- Lower leg bone of a 65 kg walking robot, from knee fork to ankle. 100 a year, the same for both legs.
- Datum: the ankle pitch axis, in the leg's middle plane.
- Ankle: a cross 36 mm wide turns between two flanged bushes, 12 mm outside, whose flanges rest on faces 19 mm each side. Keep 34 mm round the axis free between them.
- Knee fork: rests on the bone 330 mm up; a groove in its underside, 24 mm wide and 3 mm deep, takes the bone's top. Two M8 screws enter from above, 25 and 46 mm ahead.
- Actuators: two hang on a pressed-in 14 mm shaft, 310 mm up and 7 mm ahead. Its collar, 17 mm across and 3 mm thick, rests on a face 10 mm left of the middle. Their axes lie 34 mm to each side and run to a point 50 mm behind, 8 mm up. From 60 mm below the shaft they are 56 mm thick.
- Shin cover: two 2.9 mm screws from behind, 172 and 242 mm up.
- Loads: 697 N body weight with 3 kg in each hand, 1,700 N pull from each actuator, 311 N m at the knee, whose axis lies 365 mm up.

The two actuators fill the space behind the leg, and with 56 mm bodies only 68 mm apart they leave no room for a bone between them. The bone therefore runs ahead of them as a column 24 mm wide and 28 deep. Its rear corners clear the actuators by about 12 mm with the foot flat, and by 6 mm with the toes down and the foot rolled as far as the ankle goes.

That offset bends it. Weight and both pulls press on the ankle with 697 + 3,400 = 4,100 N, 43 mm behind the column's middle: 176 N m. The knee's peak adds about 311 × 232 / 365 = 198 N m at the upper pocket. Side pockets leave an 8 mm web there and a section modulus of 2,800 mm³, so 134 MPa in bending plus 10 in compression. 7075-T6 plate of this thickness yields at about 440.

I mill it from plate, since a forging die isn't worth it for 100 a year. The foot of the column widens to 54 mm and forms two 8 mm cheeks for the bushes. The top stays solid for the M8 threads and the shaft's bore.

CAD program (build123d, mm):

```python
"""Shank."""

import math
from functools import cache
from build123d import *

ANKLE_Z = 90
KNEE_Z = 455
TAPPING_CLEAR = 3.2
STRUT_LONG = 307
SHAFT_COLLAR = (17, 3)
KNEE_SCREWS = (-46, -25)
SHANK_W, SHANK_TOP = 24, KNEE_Z - 35
SHANK_FRONT, SHANK_BACK = -57, -29
SHANK = [(SHANK_FRONT, SHANK_TOP, 0), (6, SHANK_TOP, 0), (6, 384, 12), (SHANK_BACK, 360, 30), (SHANK_BACK, 232, 120), (11, 128, 40), (11, ANKLE_Z - 11, 11), (-11, ANKLE_Z - 11, 11), (-11, 112, 40), (SHANK_FRONT, 222, 160)]
SHIN_SCREWS_Z = (332, 262)
CROSS_GAP = 19
CROSS_LUG = 8
CROTCH = 34
YOKE_W = 20
HEEL = (50, 8)
ANKLE_ANCHOR_Y = -7
FRONT = Plane((0, 0, 0), (1, 0, 0), (0, -1, 0))  # sketches in x and z
SIDE = Plane.YZ  # sketches in y and z
LOW = (Align.CENTER, Align.CENTER, Align.MIN)
CUT = Mode.SUBTRACT


def outline(points, radius=0):
    """A face through points; a third number rounds that corner, radius the others."""
    edges, corners = [], []
    for a, b, c in zip([points[-1], *points], points, [*points[1:], points[0]]):
        r, at = b[2] if len(b) > 2 else radius, Vector(b[0], b[1])
        back, on = (Vector(a[0], a[1]) - at).normalized(), (Vector(c[0], c[1]) - at).normalized()
        half = math.radians(back.get_angle(on)) / 2
        if r and half < 1.56:
            corners.append((at + back * (r / math.tan(half)), at + (back + on).normalized() * (r / math.sin(half) - r), at + on * (r / math.tan(half))))
        else:
            corners.append((at,))
    for corner, following in zip(corners, [*corners[1:], corners[0]]):
        if len(corner) == 3:
            edges.append(Edge.make_three_point_arc(*corner))
        if (following[0] - corner[-1]).length > 1e-5:
            edges.append(Edge.make_line(corner[-1], following[0]))
    face = Face(Wire(edges))
    return face if face.normal_at().Z > 0 else -face


def pull(face, plane, a, b, mode=Mode.ADD):
    """Extrudes a sketch on plane from a to b along the world axis that is square to it."""
    way = Vector(*(abs(v) for v in plane.z_dir))
    extrude(Pos(way * a) * (plane * face), amount=b - a, dir=way, mode=mode)


def slab(x=(-2000, 2000), y=(-2000, 2000), z=(-2000, 2000)):
    return Solid.make_box(x[1] - x[0], y[1] - y[0], z[1] - z[0], Plane((x[0], y[0], z[0])))


def pill(w, h, x=0, y=0, r=None):
    """A rectangle with round corners; without r, a slot."""
    return outline([(x - w / 2, y - h / 2), (x + w / 2, y - h / 2), (x + w / 2, y + h / 2), (x - w / 2, y + h / 2)], min(w, h) / 2 if r is None else r)


def holes(spots, d, a, b, plane=Plane.XY, mode=CUT):
    """Round holes at spots of plane, from a to b along its normal."""
    with Locations(plane):
        with Locations(*[(x, y, (a + b) / 2) for x, y in spots]):
            Cylinder(d / 2, abs(b - a), mode=mode)


def seat(d, t, plane=Plane.XY, x=0, y=0):
    """A bore through t, with a lead-in at the face that lies on plane."""
    holes([(x, y)], d, -1, t + 1, plane)
    with Locations(plane):
        with Locations((x, y)):
            Cone(d / 2 + 0.35, d / 2, 0.35, align=LOW, mode=CUT)


ANKLE_ANCHOR = (ANKLE_ANCHOR_Y, ANKLE_Z + HEEL[1] + math.sqrt(STRUT_LONG**2 - (HEEL[0] - ANKLE_ANCHOR_Y) ** 2))
ANCHOR_D = 14


def anchor_seat(spot):
    """The bore for a cross shaft, with its lead-in."""
    seat(ANCHOR_D, SHANK_W, Plane((YOKE_W / 2, *spot), (0, 1, 0), (-1, 0, 0)))


def cross_cheeks(z, fillet=0):
    """The slot and the bush seats of a fork that takes a cross at height z."""
    pull(pill(2 * CROSS_GAP, 2 * CROTCH, 0, z, fillet), FRONT, -99, 99, CUT)
    holes([(0, z)], 12, -40, 40, SIDE)


@cache
def make_shank():  # its origin on the floor under the ankle
    out = CROSS_GAP + CROSS_LUG
    with BuildPart() as part:
        pull(outline(SHANK), SIDE, -out, out)
        for way in (1, -1):
            add(slab(x=sorted((way * SHANK_W / 2, way * 40)), z=(ANKLE_Z + CROTCH + 12, KNEE_Z)), mode=CUT)
            pull(outline([(-51, 322), (-36, 322), (-35, 272), (-52, 272)], 5), SIDE, *sorted((way * 4, way * 40)), CUT)
            pull(outline([(-51, 250), (-34, 250), (-30, 214), (-7, 152), (-19, 152), (-46, 214)], 4.2), SIDE, *sorted((way * 4, way * 40)), CUT)
        cross_cheeks(ANKLE_Z, 5.2)
        anchor_seat(ANKLE_ANCHOR)
        holes([ANKLE_ANCHOR], SHAFT_COLLAR[0] + 1, YOKE_W / 2, out, SIDE)
        holes([(0, y) for y in KNEE_SCREWS], 8, SHANK_TOP - 20, SHANK_TOP)
        holes([(0, z) for z in SHIN_SCREWS_Z], TAPPING_CLEAR, 0, 70, FRONT)
    return part.part


result = make_shank()
```
